Under a block-built toy, this piece carries one free front wheel; 40,000 are needed a year. It takes four split pegs on a 12 mm square, pointing down from the block's flat underside: 5.45 mm at the root, 6 mm long, with a 5.8 mm bead whose back flank bears 4.2 mm down. Taking the toy's middle plane as zero, the pegs stand at 6 and 18 mm, and a second bracket begins on the other side of zero. The axle lies 25 mm below the underside, square to the middle plane and in line with one pair of pegs. Its 5.2 mm journal runs between a collar at 23.8 mm and the wheel's hub at 36.2 mm, and the wheel, whose tyre runs at 40.5 mm, puts up to 2 N on it.

The bracket is a plate with a lug at its outer edge. The plate is 36 × 23.9 mm and 6 mm thick, with 2 × 3 holes of 5.5 mm. Four take the block's pegs and the other two stay free for building on. Recesses 1.5 mm deep, each with a 0.3 mm lead-in behind it, put the far edge of each hole's narrow part 4.2 mm from the block, where the bead's flank bears.

The lug runs from 24 to 36 mm, so the journal has 0.2 mm of play at each end. Its plain bore is 5.5 mm. The tyre runs 4.5 mm outside the lug, so its 2 N tips the journal and puts 2 × 16.5/12 = 2.75 N on the bore's outer end. Even if only 2 mm of length bears, the pressure is 2.75/(5.2 × 2) = 0.26 MPa, so ABS can be the bearing and no bush is needed.

A solid lug 18 mm wide and 12 mm thick would sink and cool slowly. I hollow it from the outer side to 2.2 mm walls round a 9 mm boss. One slide then forms the lug, its pocket and its bore, while the two mould halves form the plate.

The lug's top outer corner is rounded to 10 mm and the pocket breaks out through it. Left at that, the roof would thin from 2.2 mm to a sharp edge of about 40°, 32.3 mm from the middle plane, where a child's finger can reach it. So I cut the roof back square between the side walls to 30.9 mm, where it is 1 mm thick, and round both edges of the cut to 0.3 mm. The same slide forms the cut.

The model, in CadQuery:

```python
"""Wheel bracket. A plate of 2 x 3 holes under z = 0, from y = 0 to -CELL, and the lug that carries a front axle."""

import math
import cadquery as cq

PITCH = 12
CELL = 2 * PITCH
PLAY = 0.1                      # between this plate and the second bracket's; pegged faces touch
DRAFT = 0.6
LEAD_IN = 0.3
HOLE_D = 5.5
RECESS_D, RECESS_DEPTH = 9, 1.5
BLOCK_L = CELL - PLAY
DIAMOND = 4.4
BEAM_T = 6
BEAM_EDGE = 0.7
DIMPLE_D, DIMPLE_AT, DIMPLE_DEPTH = 2.4, 3.6, 2.2
PLATE_L, PLATE_R = 3 * PITCH, 5
LUG_W, LUG_T, LUG_R, LUG_WALL, LUG_BOSS_D = 18, 12, 10, 2.2, 9
ROOF_END, ROOF_EDGE = 30.9, 0.3     # the pocket's roof ends here, still 1 mm thick, and both its edges are rounded
AXLE_DROP = 25


def slope(height, angle=DRAFT):
    return height * math.tan(math.radians(angle))


def turned(*outline):
    """A solid of revolution about z from (radius, z) corners."""
    return cq.Workplane("XZ").polyline(outline).close().revolve(360, (0, 0, 0), (0, 1, 0))


def post(d, z, angle=DRAFT):
    """A round post or pin on the z axis, d across at z[0] and narrowing toward z[1]."""
    return turned((0, z[0]), (d / 2, z[0]), (d / 2 - slope(abs(z[1] - z[0]), angle), z[1]), (0, z[1]))


def bore(d, z):
    """A round bore with a lead-in at z[0]."""
    way = 1 if z[1] > z[0] else -1
    return turned((0, z[0]), (d / 2 + LEAD_IN, z[0]), (d / 2, z[0] + way * LEAD_IN), (d / 2, z[1]), (0, z[1]))


def peg_hole():
    """The hole through a beam whose middle lies on z = 0: on each side a lead-in and a recess for the bead."""
    top, floor = BEAM_T / 2, BEAM_T / 2 - RECESS_DEPTH
    half = [
        (HOLE_D / 2, floor - LEAD_IN),
        (HOLE_D / 2 + LEAD_IN, floor),
        (RECESS_D / 2 - 0.1, floor),
        (RECESS_D / 2, top),
        (0, top),
    ]
    return turned(*[(r, -z) for r, z in half[::-1]], *half)


def dimples():
    """Two coring dimples, one in each face of a beam."""
    return post(DIMPLE_D, (-BEAM_T / 2, DIMPLE_DEPTH - BEAM_T / 2), 2).mirror("XY", union=True)


def diamonds():
    """Two small drafted coring pockets with round corners, one in each face of a beam."""
    mouth = cq.Sketch().regularPolygon(DIAMOND / math.sqrt(2), 4).vertices().fillet(0.5)
    return (
        cq.Workplane("XY", origin=(0, 0, -BEAM_T / 2))
        .placeSketch(mouth)
        .extrude(DIMPLE_DEPTH, taper=2)
        .mirror("XY", union=True)
    )


def plate(outline):
    """A beam-thick plate about z = 0, drafted both ways from its middle, with broken edges."""
    return (
        cq.Workplane("XY")
        .placeSketch(outline)
        .extrude(BEAM_T / 2, taper=1)
        .faces(">Z")
        .edges()
        .chamfer(BEAM_EDGE / 2)
        .mirror("XY", union=True)
    )


def lug_outline(plane, inset, top=0):
    """The bracket's lug seen along its bore, with y up; inset at its sides and round end, and reaching up to top."""
    r = LUG_W / 2 - inset
    return (
        plane.moveTo(-r, top)
        .lineTo(-r, -AXLE_DROP)
        .threePointArc((0, -AXLE_DROP - r), (r, -AXLE_DROP))
        .lineTo(r, top)
        .close()
    )


def on_axle(tool):
    """Lay a tool from the z axis along the axle, pointing out of the lug."""
    return tool.rotate((0, 0, 0), (1, 0, 0), 90).translate((0, -CELL, -AXLE_DROP))


def grid(tool, dx, dy, nx, ny):
    """Copies of a tool in a grid about the middle of the plate."""
    shape = tool.val()
    return (
        cq.Workplane("XY", origin=(0, -PITCH, -BEAM_T / 2))
        .rarray(dx, dy, nx, ny)
        .eachpoint(lambda loc: shape.moved(loc), True)
    )


outer = -CELL - LUG_T

# the lug
drop = AXLE_DROP + LUG_W / 2
side = (
    cq.Workplane("YZ")
    .polyline([(outer, 0), (outer, -drop), (-CELL - slope(drop - AXLE_DROP), -drop), (-CELL + slope(AXLE_DROP), 0)])
    .close()
    .extrude(LUG_W, both=True)
    .edges("<Y and >Z")
    .fillet(LUG_R)
)
lug = (
    lug_outline(cq.Workplane("XZ", origin=(0, 1 - CELL, 0)), 0)
    .extrude(LUG_T + 1, taper=DRAFT)
    .intersect(side)
    .edges()
    .filter(lambda e: e.Center().y < outer + LUG_R / 2 and e.BoundingBox().zlen > 1)
    .fillet(BEAM_EDGE)
)

# the pocket spares this roof, drawn a hair above the lug's rounded corner
roof = (
    cq.Workplane("YZ")
    .polyline([
        (-ROOF_END, 1),
        (-ROOF_END, -LUG_WALL - slope(-ROOF_END - outer, 1)),
        (-CELL, -LUG_WALL - slope(LUG_T, 1)),
        (-CELL, 1),
    ])
    .close()
    .extrude(LUG_W, both=True)
    .intersect(
        cq.Workplane("YZ").center(outer + LUG_R, -LUG_R).circle(LUG_R + 0.01).extrude(LUG_W, both=True)
    )
    .edges("|X and <Y")
    .fillet(ROOF_EDGE)
)
mouth = cq.Workplane(cq.Plane(origin=(0, outer, 0), xDir=(-1, 0, 0), normal=(0, 1, 0)))
pocket = (
    lug_outline(mouth, LUG_WALL, 1)
    .extrude(LUG_T - LUG_WALL, taper=1)
    .cut(roof)
    .cut(on_axle(post(LUG_BOSS_D, (0, LUG_T))))
)
slot = (
    cq.Workplane(cq.Plane(origin=(0, -CELL - LUG_WALL - 0.1, -LUG_WALL), xDir=(1, 0, 0), normal=(0, 1, 0)))
    .center(0, LUG_WALL / 2 + 0.4)
    .rect(LUG_W - 2 * LUG_WALL - 1.2, LUG_WALL)
    .extrude(LUG_WALL - 0.3, taper=DRAFT)
)
lug = lug.cut(pocket).cut(on_axle(bore(HOLE_D, (LUG_T, -1)))).cut(slot)

# the plate and its holes
outline = cq.Sketch().rect(PLATE_L, BLOCK_L).vertices().fillet(PLATE_R)
result = (
    lug.union(plate(outline).translate((0, -PITCH, -BEAM_T / 2)))
    .cut(grid(peg_hole(), PITCH, PITCH, 3, 2))
    .cut(grid(diamonds(), PITCH, PITCH, 2, 1))
    .cut(grid(dimples(), PITCH, PITCH + 2 * DIMPLE_AT, 2, 2))
    .cut(grid(dimples(), 2 * (PITCH + DIMPLE_AT), PITCH, 2, 1))
)
```
